In a three-pole circuit breaker a pair of links carries the push of the toggle's knee down to the crossbar that closes the contacts. Each link joins a 3 mm knee pin to a 4 mm pin in the crossbar, 15.5 mm away, and runs beside a copper contact arm 6 mm thick in a slot that leaves 1.8 mm between arm and wall; spring coils begin 5.6 mm from the knee pin's axis, and the slot's floor lies 5.6 mm from the crossbar pin's axis. Three contacts press with 19 N each, 40 mm from the crossbar's axis, and the links push 10.4 mm from it, so the pair carries 3 x 19 x 40 / 10.4 = 220 N while turning 61° at the knee; 200,000 are needed a year.

With 110 N in each link, strength is no issue: on the 3 mm pin the bearing pressure is 110 / (3 x 1.5) = 24 MPa. Space and wear decide the shape. The slot leaves 1.8 mm beside the contact arm, so the link is flat and 1.5 mm thick. One on each side of the arm keeps the push central.

The holes are 3.1 and 4.1 mm, 0.1 mm over their pins, and 15.5 mm apart. The knee end has a radius of 3.2 mm, well inside the 5.6 mm at which the spring coils begin, and still keeps 1.6 mm of metal round the hole. The other end is 8.5 mm wide to suit the larger pin, and clears the slot's floor.

The link is C45, pierced and then blanked at the next station. It is hardened to 45 HRC because its bores turn on hard pins under load each time the breaker switches.

The part in build123d (millimetres):

```python
"""Lower link."""

from build123d import *

ARM_PIN_D = 4
SHEET = 1.5
PLAY = 0.1
LOWER_L = 15.5
PIN_D = 3
CUT = Mode.SUBTRACT
LOWER_OUTLINE = [(-3.2, -3.2, 3.2), (LOWER_L + 4.4, -4.5, 4.1), (LOWER_L + 4.4, 4.5, 4.1), (-3.2, 3.2, 3.2)]


def outline(corners):
    """A polygon with its corners rounded."""
    with BuildSketch() as sketch:
        Polygon(*[corner[:2] for corner in corners], align=None)
        for x, y, *radius in corners:
            if radius:
                fillet(sketch.vertices().sort_by_distance((x, y, 0))[0], radius[0])
    return sketch.sketch


corners = LOWER_OUTLINE
thickness = SHEET
holes = [((0, 0), PIN_D + PLAY), ((LOWER_L, 0), ARM_PIN_D + PLAY)]

with BuildPart() as piece:
    with BuildSketch():
        add(outline(corners))
        for centre, d in holes:
            with Locations(centre):
                Circle(d / 2, mode=CUT)
    extrude(amount=thickness / 2, both=True)

result = piece.part
```
